A toy quadcopter of 83 g stands and lands on four legs. Each needs a soft end that spares floors and furniture.

Datum: the leg's end face, 4.4 mm across.
- A 2.2 mm hole in that face runs 2.0 mm up, then opens into a room 3.2 mm across and 2.2 mm high.
- The foot goes in from below by hand and stays in through landings and handling, without glue.
- It stands at most 4 mm below the leg and no wider than the leg.
- A flat fall from 0.85 m brings 0.17 J to each foot.
- It must not mark floors.
- 800,000 are needed a year.

Silicone is soft, does not mark and can be squeezed through a hole smaller than itself, which settles both the soft contact and the fastening. It does not absorb a fall: the 25 mm³ below the leg, at a modulus of about 3 MPa, take up some 0.015 J when squeezed to half their height, under a tenth of the 0.17 J. The leg and the frame above it must take the rest. The foot is compression moulded as a plain round body, with the mould parting at its shoulder.

Below the leg it is 3.7 mm across and 2.9 mm high, with a hemispherical end that meets the floor at any tilt. The shoulder bears on the leg's face, so landing loads do not pass through the stem.

The stem is 2.4 mm across, 0.2 mm more than its hole, and 2.0 mm long to match the hole's depth. Above it a knob of 2.9 mm opens out in the room and holds the foot in. The knob tapers to 1.8 mm at its tip, so it finds the hole and can be pushed through with a thumb.

The model, in build123d:

```python
"""Foot. z = 0 is its lowest point, on the floor; the leg's end face, the brief's datum, lies at z = LEG_Z."""

from build123d import *

LEG_Z = 2.9
FOOT_D = 3.7
STEM_D, STEM_L, KNOB_D, KNOB_L = 2.4, 2.0, 2.9, 1.5  # the foot's stem and the knob that holds it in

r, neck = FOOT_D / 2, LEG_Z + STEM_L
with BuildPart() as foot:
    with BuildSketch(Plane.XZ):
        with BuildLine():
            RadiusArc((0, 0), (r, r), -r)
            Polyline((r, r), (r, LEG_Z), (STEM_D / 2, LEG_Z), (STEM_D / 2, neck), (KNOB_D / 2, neck), (KNOB_D / 2, neck + 0.4), (STEM_D / 2 - 0.3, neck + KNOB_L), (0, neck + KNOB_L), (0, 0))
        make_face()
    revolve(axis=Axis.Z)

result = foot.part
```
